This part holds a turntable's reducer to the lifting plate of a warehouse robot. Heights are from the lifting plate's top, and positions from the reducer's axis, with x towards the turntable's centre, 252 mm away.
- The reducer hangs through an 84 mm window, its mounting face level with the plate's top. It has a 60 mm pilot, 3 mm high, and four M6 threads on a 70 mm circle, at 45°.
- The lifting plate has four M6 threads at (±20, ±53).
- The turntable's teeth, module 3, reach out to 228 mm from its centre, and their underside is 10 mm up.
- The backlash between pinion and teeth must be adjustable.
- The pinion gets up to 2.1 kN at its teeth and 58 N m.
- Dry indoor use, lightly greased. 300 a year.

The reducer's face and the lifting plate's top are level, so a flat plate across both is all that is needed. It is laser-cut from 6.35 mm S235, 84 × 134 mm, and zinc-plated.

The height decides the details. Two of the reducer's screws lie partly under the rim of the turntable's teeth, only 10 mm up, so all four are countersunk and 3.65 mm stays free above them. The four outer screws lie beyond the teeth and can have ordinary heads.

Their holes are slots that let the plate move 1.5 mm each way towards or away from the turntable. That changes the backlash by about 1.1 mm each way, far more than tolerances need. Friction then has to hold the setting. The tooth force and the torque together put at most 0.8 kN on each screw, and an M6 clamped with 9 kN holds about 1.3 kN at a friction of 0.15. Over a slot, though, a bare head bears on as little as 15 mm². That is 600 MPa, where S235 stands about 490, so the head would sink in and the clamping force would fade. Each outer screw therefore needs a plain M6 washer, 12 mm across: it brings the pressure down to about 150 MPa and stays 4 mm clear of the teeth. A 60.3 mm hole centres the reducer on its pilot.

The model, in FreeCAD:

```python
"""Turn flange."""

import math
import FreeCAD as App
import Part
from FreeCAD import Vector

T_WALL = 6.35
CLEAR = {3: 3.4, 4: 4.5, 5: 5.5, 6: 6.6, 8: 9, 10: 11, 12: 13.5, 16: 17.5}
SUNK_HEAD = 2.24
KEY_20 = (6, 28, 2.5, 2.8)
BIG_ANGLE = dict(frame=80, pilot=60, bolts=70, screw=6, neck=25, shaft=20, key=KEY_20, collar=4, out=35, reach=70)  # the turntable's
TURN_FLANGE = (84, 134)
TURN_BOLTS = (40, 106)


def polar(r, angle, centre=(0, 0)):
    return centre[0] + r * math.cos(math.radians(angle)), centre[1] + r * math.sin(math.radians(angle))


def circle_of(d, count, first=0, centre=(0, 0)):
    return [polar(d / 2, first + k * 360 / count, centre) for k in range(count)]


def corners_of(w, h, centre=(0, 0)):
    return [(centre[0] + i * w / 2, centre[1] + j * h / 2) for i in (-1, 1) for j in (-1, 1)]


def slot(length, d, x, y):
    a, r = length / 2, d / 2
    z = -1
    wire = Part.Wire([
        Part.LineSegment(Vector(x - a, y - r, z), Vector(x + a, y - r, z)).toShape(),
        Part.Arc(Vector(x + a, y - r, z), Vector(x + a + r, y, z), Vector(x + a, y + r, z)).toShape(),
        Part.LineSegment(Vector(x + a, y + r, z), Vector(x - a, y + r, z)).toShape(),
        Part.Arc(Vector(x - a, y + r, z), Vector(x - a - r, y, z), Vector(x - a, y - r, z)).toShape(),
    ])
    return Part.Face(wire).extrude(Vector(0, 0, T_WALL + 2))


def sunk_hole(size, z, x, y):
    r, head = CLEAR[size] / 2, SUNK_HEAD * size / 2
    depth = head - r  # 90 degree countersink
    shank = Part.makeCylinder(r, z - depth + 1, Vector(x, y, -1))
    return shank.fuse(Part.makeCone(r, head, depth, Vector(x, y, z - depth)))


width, length = TURN_FLANGE
flange = Part.makeBox(width, length, T_WALL, Vector(-width / 2, -length / 2, 0))
flange = flange.makeFillet(10, [e for e in flange.Edges if e.BoundBox.ZLength > T_WALL / 2])
for x, y in corners_of(*TURN_BOLTS):  # slots to set the backlash
    flange = flange.cut(slot(3, CLEAR[6], x, y))
flange = flange.cut(Part.makeCylinder((BIG_ANGLE["pilot"] + 0.3) / 2, T_WALL + 2, Vector(0, 0, -1)))
for x, y in circle_of(BIG_ANGLE["bolts"], 4, 45):
    flange = flange.cut(sunk_hole(6, T_WALL, x, y))

result = flange.removeSplitter()
Part.show(result)
```
